This is the robot's face: the front segment of the band between its tub and its top rim. Datum is the robot's centre and the tub's upper edge. The skin follows a 900 mm arc, 358 ahead of centre, with 95 mm corners and sides of 4000 mm radius, 612 apart at the robot's centre; side segments join at 240, across a 1.5 mm seam. The tub's wall is 2.5. The rim lies at 74, screwed at x = 0, ±218.3 and once at each corner, 58.5° from straight ahead, all 15 in from the skin.

Three camera sleeves, 98 × 33 and 28 deep, tilt 20° down with their feet at height 9: one straight ahead, its foot 1 proud of the skin, two at 45° on the corners, their feet 1 behind it. Lamps sit at x = ±144, height 56, each with 16 light pipes in two rows of eight, 6 mm wide and long, at 10.5 pitch and board screws 100 apart. Ultrasonic sensors, 16 mm, sit below them at height 25. A 14 mm camera lens is at x = −72, height 47, and a 24 × 13 range sensor at x = 64, height 57. Sensor shoulders lie 10 behind the skin; camera and range sensor have ears 32 apart, the camera's one above the other, the range sensor's side by side. Outdoor use; a frame behind takes the rim's load. We need 100 a year.

Three tilted openings in three directions rule out a simple mould, and 100 a year would not pay for a complex one. So the part is printed in PA12 and painted.

The sleeve openings drive the shape. Each is cut along its own sleeve's axis, with 0.45 mm all round for adhesive. Sleeve and band are both printed and their sizes can each stray by 0.3 mm, 0.6 together. A gap of 0.1 a side, 0.2 in all, wouldn't surely let a sleeve in; 0.9 in all leaves at least 0.3. Paint is kept out of the openings, and a jig holds each sleeve at its tilt while the adhesive sets. 8 to 9 mm of band remains under each, which keeps the segment in one piece. Behind the middle opening I add a 7 mm thick pad, because the 3.5 mm skin alone would give the sleeve little to bond to. At its back the pad still stands 1.4 mm above the opening, so it doesn't end in a feather edge.

The other sensors stand on blocks that bring the inner face to 10 mm, where their shoulders are. The ultrasonic sensors' holes are 16.6 mm: at 16.2, a hole printed 0.3 too small would shut the 16 mm sensor out, while these still leave 0.3 for the paint and an easy entry. The lamp plates seat at 6 mm and their boards on posts at 13. A 3 mm tongue goes 18 mm down into the tub, and a 3 mm ledge with five screw bosses carries the rim.

The model, in FreeCAD:

```python
"""Front band. x runs to the robot's right, y ahead and z up from the ground, so the tub's upper edge is at z = 625."""

import math
import FreeCAD as App
import Part
from FreeCAD import Vector

BODY_W, BODY_L, END_R, SIDE_R, CORNER_R = 612, 716, 900, 4000, 95
BAND_Z = 625
RIM_Z = 699
TUB_WALL = 2.5
BAND_WALL, BAND_LEDGE, BAND_TONGUE, BAND_SPLIT, SEAM = 3.5, 16, 18, 240, 0.3  # a printed size can stray by SEAM
BAND_SEAM, TONGUE_GAP = 1.5, 0.5  # filled with polyurethane
RIM_SCREW_IN, RIM_BOSS_D, RIM_BOSS_L, PROP_AZIMUTH = 15, 10, 16, 58.5
LAMP_X, LAMP_Z, LED_COLUMNS, LED_ROWS, LED_PITCH, LED_D = 144, 681, 8, 2, 10.5, 6
LENS_SEAT = 6
LAMP_BOARD = (108, 24)
LAMP_SEAT = 13
LAMP_PITCH = 100
SEAT_DEPTH = 10
EAR_PITCH = 32
LENS_D = 14
CAMERA_X = -72
CAMERA_Z = 672
SONAR_D = 16
SONAR_Z = 650
POD = (98, 33, 28)
POD_FOOT_Z = 634
POD_AZIMUTH = 45
POD_TILT = 20
LIDAR_X, LIDAR_Z, LIDAR_NOSE = 64, 682, (24, 13)


def slab(width, height, depth, z=0):
    """A box centred on the z axis, down from that height."""
    return Part.makeBox(width, height, depth, Vector(-width / 2, -height / 2, z - depth))


def peg(radius, depth, x=0, y=0, z=0):
    """A cylinder down from that point."""
    return Part.makeCylinder(radius, depth, Vector(x, y, z - depth))


def rounded(width, height, radius, depth, z=0):
    """A box with round corners, down from that height."""
    box = slab(width, height, depth, z)
    return box.makeFillet(radius, [e for e in box.Edges if e.BoundBox.ZLength > depth / 2])


def slot(start, end, width):
    """A face with round ends about the two points."""
    along = (end - start).normalize() * (width / 2)
    across = Vector(-along.y, along.x, 0)
    return Part.Face(Part.Wire([
        Part.Arc(start + across, start - along, start - across).toShape(),
        Part.makeLine(start - across, end - across),
        Part.Arc(end - across, end + along, end + across).toShape(),
        Part.makeLine(end + across, start + across),
    ]))


def pair(pitch):
    return [-pitch / 2, pitch / 2]


def put(shapes, *places):
    """Copies of the shapes at each of the places."""
    return [shape.transformed(place.toMatrix()) for place in places for shape in shapes]


def facing(origin, way):
    """A place whose z points along way, which is level, and whose y points up."""
    up = Vector(0, 0, 1)
    return App.Placement(origin, App.Rotation(up.cross(way), up, way, "ZXY"))


LEDS = [((i - (LED_COLUMNS - 1) / 2) * LED_PITCH, (j - (LED_ROWS - 1) / 2) * LED_PITCH) for i in range(LED_COLUMNS) for j in range(LED_ROWS)]
END_C, SIDE_C = Vector(0, BODY_L / 2 - END_R, 0), Vector(BODY_W / 2 - SIDE_R, 0, 0)


def corner_centre():
    """The centre from which the corner's arc touches both the end's and the side's."""
    span = SIDE_C - END_C
    along = ((END_R - CORNER_R) ** 2 - (SIDE_R - CORNER_R) ** 2 + span.Length ** 2) / (2 * span.Length)
    span.normalize()
    return END_C + span * along + Vector(span.y, -span.x, 0) * math.sqrt((END_R - CORNER_R) ** 2 - along ** 2)


CORNER_C = corner_centre()


def plan(grow, z):
    """The body's outline from above, grown all round."""
    a, b = [CORNER_C + (CORNER_C - centre).normalize() * (CORNER_R + grow) for centre in (END_C, SIDE_C)]
    mid = CORNER_C + ((a + b) * 0.5 - CORNER_C).normalize() * (CORNER_R + grow)
    end, side = BODY_L / 2 + grow, BODY_W / 2 + grow
    half = [(a.x, a.y), (0, end), (-a.x, a.y), (-mid.x, mid.y), (-b.x, b.y), (-side, 0), (-b.x, -b.y), (-mid.x, -mid.y)]
    points = [Vector(way * x, way * y, z) for way in (1, -1) for x, y in half]
    return Part.Wire([Part.Arc(points[k], points[k + 1], points[(k + 2) % 16]).toShape() for k in range(0, 16, 2)])


def on_end(x, z):
    """A place on the band's front face, with z outward."""
    way = Vector(x, math.sqrt(END_R ** 2 - x ** 2), 0).normalize()
    return facing(END_C + way * END_R + Vector(0, 0, z), way)


def on_corner(side, azimuth, z):
    way = Vector(side * math.sin(math.radians(azimuth)), math.cos(math.radians(azimuth)), 0)
    return facing(Vector(side * CORNER_C.x, CORNER_C.y, z) + way * CORNER_R, way)


def shift(x, y, z):
    return App.Placement(Vector(x, y, z), App.Rotation())


def inward(depth):
    return shift(0, 0, -depth)


LAMPS = [on_end(side * LAMP_X, LAMP_Z) for side in (-1, 1)]
CAMERA = on_end(CAMERA_X, CAMERA_Z) * App.Placement(Vector(), App.Rotation(Vector(0, 0, 1), 90))
FRONT_SONARS = [on_end(side * LAMP_X, SONAR_Z) for side in (-1, 1)]
POD_SEATS = [on_corner(-1, POD_AZIMUTH, POD_FOOT_Z) * inward(1), on_end(0, POD_FOOT_Z) * inward(-1), on_corner(1, POD_AZIMUTH, POD_FOOT_Z) * inward(1)]
TILT = App.Placement(Vector(), App.Rotation(Vector(1, 0, 0), POD_TILT))
PODS = [seat * TILT * shift(0, POD[1] / 2, 0) for seat in POD_SEATS]  # they see the ground from 0.55 m
LIDAR = on_end(LIDAR_X, LIDAR_Z)
RIM_BOSSES = [*[on_end(x, RIM_Z) for x in (-222, 0, 222)], *[on_corner(side, PROP_AZIMUTH, RIM_Z) for side in (-1, 1)]]
RIM_SCREWS = [(place * inward(RIM_SCREW_IN)).Base for place in RIM_BOSSES]


def band_ring():
    """The band all round, with its tongue into the tub and its ledge and the front bosses for the rim."""
    tongue, inside, tip = TUB_WALL + TONGUE_GAP, TUB_WALL + TONGUE_GAP + 3, BAND_Z - BAND_TONGUE
    ring = Part.Face(plan(0, BAND_Z)).extrude(Vector(0, 0, RIM_Z - BAND_Z))
    ring = ring.fuse(Part.makeLoft([plan(-tongue - 1, tip), plan(-tongue, tip + 3), plan(-tongue, BAND_Z)], True, True)).removeSplitter()
    ring = ring.cut(Part.makeLoft([plan(-inside, tip), plan(-inside, BAND_Z + 3), plan(-BAND_WALL, BAND_Z + 6), plan(-BAND_WALL, RIM_Z - 3)], True, True))
    ring = ring.cut(Part.Face(plan(-BAND_LEDGE, RIM_Z)).extrude(Vector(0, 0, -4)))
    bosses = []
    for place, screw in zip(RIM_BOSSES, RIM_SCREWS):
        root = (place * inward(RIM_BOSS_D / 2 + 1)).Base
        bosses.append(slot(root, screw, RIM_BOSS_D).extrude(Vector(0, 0, -RIM_BOSS_L)))
    ring = ring.fuse(bosses).removeSplitter()
    return ring.cut([peg(1.55, 13, screw.x, screw.y, RIM_Z) for screw in RIM_SCREWS])


def band_end():
    """The front segment with two lamp seats and a camera seat."""
    front = Part.makeBox(2 * BODY_W, BODY_L, 2 * RIM_Z, Vector(-BODY_W, BAND_SPLIT + BAND_SEAM / 2, 0))
    band = band_ring().common(front)

    seats = [slab(LAMP_BOARD[0], LAMP_BOARD[1], LENS_SEAT - 3)] + [peg(4, LAMP_SEAT - 3, x) for x in pair(LAMP_PITCH)]
    holes = [peg(1.15, LAMP_SEAT, x, 0, -1) for x in pair(LAMP_PITCH)] + [peg(LED_D / 2 + 0.2, 10, x, y, 5) for x, y in LEDS]
    places = [place * inward(3) for place in LAMPS]
    band = band.fuse(put(seats, *places)).removeSplitter()
    band = band.cut(put(holes, *places))

    place = CAMERA * inward(2)
    holes = [peg(LENS_D / 2 + 0.2, 2 * SEAT_DEPTH, z=SEAT_DEPTH)] + [peg(1.15, SEAT_DEPTH, x) for x in pair(EAR_PITCH)]
    band = band.fuse(put([slab(EAR_PITCH + 8, 22, SEAT_DEPTH - 2)], place)).removeSplitter()
    return band.cut(put(holes, place))


band = band_end()

places = [place * inward(2) for place in FRONT_SONARS]
band = band.fuse(put([peg(12, SEAT_DEPTH - 2)], *places)).removeSplitter()
band = band.cut(put([peg(SONAR_D / 2 + SEAM, 2 * SEAT_DEPTH, z=SEAT_DEPTH)], *places))

place = LIDAR * inward(2)
holes = [slab(LIDAR_NOSE[0] + 0.4, LIDAR_NOSE[1] + 0.4, 2 * SEAT_DEPTH, SEAT_DEPTH)] + [peg(1.15, SEAT_DEPTH, x) for x in pair(EAR_PITCH)]
band = band.fuse(put([slab(EAR_PITCH + 8, 20, SEAT_DEPTH - 2)], place)).removeSplitter()
band = band.cut(put(holes, place))

pod_seat = rounded(POD[0] + 10, POD[1] + 10, 6, SEAT_DEPTH - 3, -BAND_WALL - 0.5)
band = band.fuse(put([pod_seat], POD_SEATS[1] * shift(0, POD[1] / 2 + 3, 0))).removeSplitter()
pod = rounded(POD[0] + 3 * SEAM, POD[1] + 3 * SEAM, 5, POD[2] + 10, 3)  # sleeve and band both stray
band = band.cut(put([pod], *PODS))

result = band.removeSplitter()
Part.show(result)
```
